Two legs meet under each corner of a motion platform's frame. This block joins their upper joints to it. Origin: machine axis, on the underside of the frame's milled pad; x outward through the corner, y sideways, z up, in mm.
- The pad may be tapped anywhere inside (1299, ±200), (1003, ±371), (880, ±158).
- Joint centres: (1112, ±137, −163.3). The legs rise along (0.165, ∓0.596, 0.786).
- Each joint's 150 flange lies square to its leg, 90 above the centre, with a 90 × 3 pilot and eight M12 bolts on 128, at 51°, 77°, 103°, 129° and opposite, from the axis (0.979, 0, −0.206).
- Load: ±25 kN along each leg, also one pushing while the other pulls; 48 kN when one hits an end stop.
- The block moves with the platform, so mass counts.
- It must return exactly to its place, and offer survey points beside each joint.
- 108 a year.

Both seats lean toward each other, so the natural shape is a V that hangs from a flange. In ductile iron, cast in sand, it can be hollow: the walls and the flange are 18 mm, and the inside is open toward the pad. That keeps the moving mass down. Bosses 12 mm high bring the metal under each seat to 30, enough for threads 19 deep, and leave only round faces to mill. Two ribs stiffen the outer side.

The hard case is one leg hitting its lower stop while the other pulls. Then 0.596 × (48 + 25) = 43.5 kN shoves the block sideways. The legs' lines cross the pad at x = 1146, 206 mm outward of the two 12 mm dowels, so the shove also turns the block, with 43.5 kN × 0.206 m = 9.0 kN m. Dowels 190 mm apart can't take that alone: each would bear 47 kN from the turn and 21.8 kN across it, together 52 kN, or at least 460 MPa, too much for soft pins. So the nine M12 screws, in spot faces, must hold the block by friction as well as carry the pull. They have to be of class 10.9, tightened to 120 N m, with no paint or oil between block and pad. Each then clamps with about 63 kN, and 9 × 63 × 0.15 = 85 kN is nearly twice the shove; the worst-placed screw needs 6.1 kN of its 9.5 kN of friction. The dowels' holes are reamed through block and pad together, so the block returns to its place. Two 8 mm holes beside each seat hold survey targets.

CAD program (build123d, mm):

```python
"""Corner block."""

import math
from build123d import *

LOW_R, LOW_S, LOW_Z = 1410, 146, 196  # lower joint centres: outward, sideways, up
UP_R, UP_S = 1112, 137  # upper joint centres
LEG = 1697  # between joint centres, at mid stroke
LOW = Vector(LOW_R, LOW_S, LOW_Z)
LEG_RUN = Vector(UP_R, -UP_S, LOW_Z).rotate(Axis.Z, 60) - LOW
LEG_WAY = (LEG_RUN + Vector(0, 0, math.sqrt(LEG**2 - LEG_RUN.length**2))) / LEG
UP_Z = LOW_Z + LEG * LEG_WAY.Z
PITCH = {3: 0.5, 4: 0.7, 5: 0.8, 6: 1, 8: 1.25, 10: 1.5, 12: 1.75, 14: 2, 16: 2, 20: 2.5}
CLEAR = {3: 3.4, 4: 4.5, 5: 5.5, 6: 6.6, 8: 9, 10: 11, 12: 13.5, 14: 15.5, 16: 17.5, 20: 22}
DOWEL_D = 12
SPOT_FACE = (26, 1.5)
SURVEY_HOLE = (8, 8)  # diameter and depth: two beside each yoke take the targets by which the joints are surveyed
BOTTOM, TOP = (Align.CENTER, Align.CENTER, Align.MIN), (Align.CENTER, Align.CENTER, Align.MAX)


def polar(d, angles):
    return [(d / 2 * math.cos(math.radians(a)), d / 2 * math.sin(math.radians(a))) for a in angles]


def both_sides(points):
    """The points, and their mirror images across x in reverse order: half an outline gives the whole."""
    return list(points) + [(x, -y) for x, y in reversed(points) if y]


YOKE_H = 90  # flange face to joint centre
FLANGE_D = 150
PILOT_D, PILOT_H = 90, 3  # the recess that takes a yoke's pilot
YOKE_BOLTS = polar(128, [a + half for half in (0, 180) for a in (51, 77, 103, 129)])  # M12 hexagon bolts: a ring spanner reaches them under the other yoke's ears
FLOOR_CORNER = 12
BLOCK_DRAFT = 2
CAST_FILLET = 6
RIB_T = 12
RIB_FILLET = 2.5
FRAME_Z = 1723
SEAT_T = 30
CORNER_T, CORNER_WALL, CORNER_BOSS, CORNER_FRONT, CORNER_BACK = 18, 18, 12, 1255, 1005
CORNER_OUTLINE = both_sides([(1294, 198), (1240, 229), (940, 229), (885, 150)])
CORNER_BOLTS = both_sides([(1274, 183), (1105, 205), (965, 203), (910, 135), (1274, 0)])  # M12
CORNER_DOWELS, CORNER_RIBS, CORNER_SURVEY = both_sides([(940, 95)]), (-82, 82), [(92, -45), (92, 75)]


def outline(points, corner=0, plane=Plane.XY):
    area = sum(a[0] * b[1] - b[0] * a[1] for a, b in zip(points, [*points[1:], points[0]]))
    with BuildSketch(plane) as flat:
        Polygon(*(points if area > 0 else points[::-1]), align=None)
        if corner:
            fillet(flat.vertices(), corner)
    return flat.sketch


def at_height(points, z, down=False):
    """Places on a level face; holes run down from them, or up from a face that looks down."""
    return [Pos(x, y, z) * Rot(180 * down, 0, 0) for x, y in points]


def drill(places, d, depth):
    with Locations(*places):
        Cylinder(d / 2, depth, align=TOP, mode=Mode.SUBTRACT)


def tap(places, d, depth):
    """Blind threads, with the drill's hole two pitches deeper."""
    drill(places, d, depth)
    drill(places, d - PITCH[d], depth + 2 * PITCH[d])


def yoke_seat(place):
    """The pilot recess and eight threads that take a yoke, in a block."""
    drill([place], PILOT_D, PILOT_H)
    tap([place * p for p in at_height(YOKE_BOLTS, 0)], 12, 19)


def survey_places(seats, points, boss):
    """For each of a block's two seats, places in the face that its boss stands on."""
    return [[seat * Pos(x, k * y, -boss) for x, y in points] for seat, k in zip(seats, (1, -1))]


def flange_holes(points, top, thickness):
    """Spot-faced holes for a block's M12 screws."""
    drill(at_height(points, top), CLEAR[12], thickness)
    drill(at_height(points, top + CAST_FILLET), SPOT_FACE[0], SPOT_FACE[1] + CAST_FILLET)


def foot_of(casting, z):
    """The inside corners where a casting's body rises from its flange."""
    flange = max(casting.faces().filter_by(Plane.XY).filter_by_position(Axis.Z, z - 0.1, z + 0.1), key=lambda f: f.area)
    rising = [f for f in casting.faces() if f.bounding_box().max.Z > z + 1 and f.bounding_box().min.Z > z - 0.1]
    return [e for e in flange.edges() if any(e in f.edges() for f in rising)]


def flipped(v):
    return Vector(v.X, -v.Y, v.Z)


def joint_frame(centre, way):
    """Origin in a joint's centre, z along its leg, x along the fixed yoke's pins, which lie in a radial plane."""
    return Plane(centre, x_dir=Vector(way.Z, 0, -way.X), z_dir=way).location


def head_frame(side):
    """Upper joint on that side of a frame corner."""
    way = LEG_WAY.rotate(Axis.Z, -60)
    return joint_frame((UP_R, side * UP_S, UP_Z), flipped(way) if side > 0 else way)


CORNER_PLACE = Pos(0, 0, FRAME_Z - SEAT_T) * Rot(180, 0, 0)  # the corner block is drawn standing on its flange
HIGH_SEATS = [CORNER_PLACE.inverse() * head_frame(side) * Pos(0, 0, YOKE_H) * Rot(180, 0, 0) for side in (1, -1)]
HIGH_SURVEY = survey_places(HIGH_SEATS, CORNER_SURVEY, CORNER_BOSS)


def wedge(faces, z, inset=0, over=0):
    """What lies above height z and behind all these planes, each moved in by `inset`."""
    with BuildPart() as solid:
        with Locations((1300, 0, z - over)):
            Box(1000, 1000, 400, align=BOTTOM)
        for face in faces:
            split(bisect_by=face.offset(-inset), keep=Keep.BOTTOM)
    return solid.part


def hollow(faces, z, wall):
    """The room under a casting's faces."""
    with BuildPart() as room:
        add(wedge(faces, z, wall, over=30))
        fillet([e for e in room.edges() if e.bounding_box().max.Z > z], CAST_FILLET)
    return room.part


def rib(x0, x1, z0, z1, y):
    """A triangular rib whose foot runs from x0 to x1 and whose top is over x0."""
    with BuildPart() as web:
        with BuildSketch(Plane.XY.offset(z0)):
            with Locations(((x0 + x1) / 2, y)):
                Rectangle(abs(x1 - x0), RIB_T + 3)
        with BuildSketch(Plane.XY.offset(z1)):
            with Locations((x0, y)):
                Rectangle(2, RIB_T - 3)
        loft()
    return web.part


def bosses(seats, height, stock):
    with Locations(*[seat * Pos(0, 0, -height) for seat in seats]):
        Cone(FLANGE_D / 2 + height, FLANGE_D / 2 - stock, height + stock, align=BOTTOM)


def corner_faces():
    return [*(Plane(seat).offset(-CORNER_BOSS) for seat in HIGH_SEATS), Plane((CORNER_FRONT, 0, CORNER_T), z_dir=(1, 0, 0.2)),
            Plane((CORNER_BACK, 0, CORNER_T), z_dir=(-1, 0, 0.1))]


def corner_room():
    return hollow(corner_faces(), 0, CORNER_WALL)


def corner_body(stock=0):
    """A V on a flange, with a boss for each yoke; `stock` is left under it and on the bosses."""
    with BuildPart() as block:
        extrude(outline(CORNER_OUTLINE, FLOOR_CORNER, Plane.XY.offset(-stock)), CORNER_T + stock, taper=BLOCK_DRAFT)
        add(wedge(corner_faces(), CORNER_T))
        fillet(foot_of(block, CORNER_T), CAST_FILLET)
        bosses(HIGH_SEATS, CORNER_BOSS, stock)
        for y in CORNER_RIBS:
            add(rib(CORNER_FRONT - 16, CORNER_FRONT + 34, CORNER_T, CORNER_T + 70, y))
            fillet(block.edges(Select.NEW), RIB_FILLET)
    return block.part


with BuildPart() as block:
    add(corner_body())
    add(corner_room(), mode=Mode.SUBTRACT)
    for seat, places in zip(HIGH_SEATS, HIGH_SURVEY):
        yoke_seat(seat)
        drill(places, *SURVEY_HOLE)
    flange_holes(CORNER_BOLTS, CORNER_T, CORNER_T)
    drill(at_height(CORNER_DOWELS, CORNER_T), DOWEL_D, CORNER_T)

result = block.part
```
